Crews reach a robot's battery terminals through a door that wraps round one corner of a low box.

Datum: the box's lower rear corner on the door's side; x forward, y across, z up.

- Box faces: side at y = 0, front at x = 459, with a 50 mm outside radius between them.
- Hinges on the front face: axis at y = 100, three leaves centred at z 32, 80 and 128, each with two M4 screws 24 mm apart at y = 90.
- Shut, the door meets foam seals at x = 4, y = 99, z = 10 and z = 159. Its rear edge stops on the latch's keeper at y = 25.
- Two ribs of 2 mm sheet, 20 mm wide, are made apart and welded inside the door, flush with its top and bottom edges.
- A rubber bumper in front of the box reaches z = 8. The door swings over it, through 183°.
- A folding latch sits in a recess of 80 × 94 mm, centred at x 88, z 80.
- Dusty sites; crews pull the latch with about 50 N.
- 120 a year.

Hinging on the front face lets one door clear both the side and the corner, but the panel then has to follow the corner. I laser-cut it from 2 mm DC01, roll the 50 mm radius and fold the rear edge. At this number a press tool for the curve wouldn't pay.

The panel runs from x = 4 round to y = 99, 1 mm short of the hinge axis. It stands from z = 10 to 159, so it lies on the seals and passes 2 mm above the bumper.

At the rear a 25 mm flange turns inward and stops on the keeper. It stiffens the edge beside the latch, where the crew pulls, and gives the seal a flat face. The curve stiffens the other end. Both stiffen the door only from top to bottom, not along its length: with the hinge end held, 50 N at the latch would bend the bare panel, curve included, by about 60 mm. So it mustn't be fitted without its two ribs, which keep that under 1 mm and give the upper and lower seals a flat face.

Six holes take clinch nuts for the hinge screws, since 2 mm of sheet is too thin for an M4 thread. The latch's recess is welded behind its 80 × 94 mm window.

The model, in FreeCAD:

```python
"""Near box door."""

import math

import FreeCAD as App
import Part
from FreeCAD import Vector

SHEET = 2  # all covers; their threads are clinch nuts
GAP = 1  # round a door
CLINCH_HOLE = {3: 4.2, 4: 5.4, 6: 8.7}


def span(length, middle=0):
    return (middle - length / 2, middle + length / 2)


DECK_TOP = 290
EDGE_H = 24
EDGE_Z = 274
DOOR_DEPTH = 25  # from the door's face to the keeper
THIN_SEAL = 3
SQUEEZED = 2 / 3
SEAL_GAP = SQUEEZED * THIN_SEAL
SHORT_HINGE = 44
LEAF_HOLE = 10
LATCH_POCKET = (80, 94, 14)
BOX_L = 459
BOX_R = 50
BOX_SEAM = 160
BOX_DOOR_Y = (100, 562)  # hinge lines on the front: this door's, and that of the door on the far side
BOX_DOOR_Z = (EDGE_Z + EDGE_H + 2 * GAP - DECK_TOP, BOX_SEAM - GAP)  # the door swings over the rubber bumper
BOX_DOOR_EDGE = SHEET + SEAL_GAP
BOX_HINGE_Z, BOX_LATCH = (32, 80, 128), (88, 80)


def outline(corners):
    """A face through square corners (point, radius); radius 0 leaves a corner sharp."""
    edges = []
    for k, (point, radius) in enumerate(corners):
        before = corners[k - 1][0]
        after, next_radius = corners[(k + 1) % len(corners)]
        u = (before - point).normalize()
        v = (after - point).normalize()
        end = point + v * radius
        if radius:
            middle = point + (u + v) * (radius * (1 - math.sqrt(0.5)))
            edges.append(Part.Arc(point + u * radius, middle, end).toShape())
        edges.append(Part.LineSegment(end, after - v * next_radius).toShape())
    return Part.Face(Part.Wire(edges))


def make_near_box_door():
    z0, z1 = BOX_DOOR_Z
    hinge_edge = BOX_DOOR_Y[0] - GAP

    # folded sheet: the outer face, then back along the inner one
    door = outline([
        (Vector(BOX_DOOR_EDGE, DOOR_DEPTH, z0), 0),
        (Vector(BOX_DOOR_EDGE, 0, z0), 2 * SHEET),
        (Vector(BOX_L, 0, z0), BOX_R),
        (Vector(BOX_L, hinge_edge, z0), 0),
        (Vector(BOX_L - SHEET, hinge_edge, z0), 0),
        (Vector(BOX_L - SHEET, SHEET, z0), BOX_R - SHEET),
        (Vector(BOX_DOOR_EDGE + SHEET, SHEET, z0), SHEET),
        (Vector(BOX_DOOR_EDGE + SHEET, DOOR_DEPTH, z0), 0),
    ]).extrude(Vector(0, 0, z1 - z0))

    # latch window
    left, right = span(LATCH_POCKET[0], BOX_LATCH[0])
    low, high = span(LATCH_POCKET[1], BOX_LATCH[1])
    window = outline([
        (Vector(left, 0, low), 2),
        (Vector(right, 0, low), 2),
        (Vector(right, 0, high), 2),
        (Vector(left, 0, high), 2),
    ]).extrude(Vector(0, SHEET, 0))

    # hinge holes
    holes = [
        Part.makeCylinder(CLINCH_HOLE[4] / 2, SHEET,
                          Vector(BOX_L - SHEET, BOX_DOOR_Y[0] - LEAF_HOLE, z), Vector(1, 0, 0))
        for hinge_z in BOX_HINGE_Z
        for z in span(SHORT_HINGE - 20, hinge_z)
    ]
    return door.cut([window] + holes)


result = make_near_box_door()
Part.show(result)
```
